When the door of a vacuum oven is latched, a cam on the door passes behind a roller on the cabinet and pulls the door onto its gasket. This part carries the roller. Distances are from the cabinet's front face.
- Cabinet: an M10 thread in a plate 10 mm thick, which lies behind 1 mm of sheet.
- Roller: it turns on an upright pin whose axis is 22 mm in front. The pin has a 4 mm shank, 9 mm long, for a press fit. The roller's lower end is 5.5 mm above the thread's axis, and its middle 9.3 mm above it.
- Load: the cam pulls the roller straight away from the cabinet, with at most 145 N.
- The pull on the gasket must be adjustable with a spanner, and then stay as set.
- The shut door's inner panel is 35 mm in front.
- Touched and wiped daily.
- 2,000 a year.

A threaded stud gives the adjustment by itself: screwed in or out, it moves the roller. The roller has to stand upright, so the setting goes by whole turns of 1.5 mm, and a locknut on the same thread holds it.

The head is 11 mm square. Its top is the flat on which the roller's pin stands, and its sides take the spanner. It ends 28 mm in front of the cabinet, 7 mm short of the door's panel. The pin's hole goes right through, so a worn pin can be driven out from below.

The thread is 21 mm long: it fills the plate, with 2 mm to spare for adjustment, and leaves 8 mm in front for washer and locknut. Behind the head it runs out into a neck of 7.8 mm, the weakest section. The roller pulls off-centre there: 145 N × 9.3 mm / 47 mm³ = 29 MPa, plus 3 of direct pull.

It is turned from 303, a stainless steel that cuts freely, and then milled square and polished.

The model, in FreeCAD:

```python
"""Keeper. M10 stud with a squared head; screwed in or out, it sets the gasket's preload."""

import FreeCAD as App
import Part
from FreeCAD import Vector

M10 = 10
KEEPER_L = 28
KEEPER_D = 14
KEEPER_FLATS = 11
KEEPER_CHAMFER = 1.6
KEEPER_CENTRE = 2
KEEPER_THREAD, KEEPER_RELIEF, KEEPER_NECK = (-13, 8), 2.5, 7.8
ROLLER_OUT = 22
ROLLER_SEAT = 4


def turned(*profile):
    """Solid of revolution about z from (radius, z) corners."""
    points = [Vector(radius, 0, z) for radius, z in profile]
    face = Part.Face(Part.makePolygon(points + points[:1]))
    return face.revolve(Vector(0, 0, 0), Vector(0, 0, 1), 360)


(start, end), r, neck = KEEPER_THREAD, KEEPER_D / 2, KEEPER_NECK / 2
head = end + KEEPER_RELIEF
keeper = turned((0, start), (M10 / 2 - 1, start), (M10 / 2, start + 1), (M10 / 2, end), (neck, end), (neck, head),
                (r, head), (r, KEEPER_L - KEEPER_CHAMFER), (r - KEEPER_CHAMFER, KEEPER_L), (0, KEEPER_L))
flats = Part.makeBox(KEEPER_FLATS, KEEPER_FLATS, 2 * KEEPER_L,
                     Vector(-KEEPER_FLATS / 2, -KEEPER_FLATS / 2, -KEEPER_L))
keeper = keeper.common(flats)
centre = Part.makeCone(0, KEEPER_CENTRE / 2, KEEPER_CENTRE / 2, Vector(0, 0, KEEPER_L - KEEPER_CENTRE / 2))
keeper = keeper.cut(centre)
seat = Part.makeCylinder(ROLLER_SEAT / 2, KEEPER_D, Vector(0, -KEEPER_D / 2, ROLLER_OUT), Vector(0, 1, 0))
keeper = keeper.cut(seat)

result = keeper
Part.show(result)
```
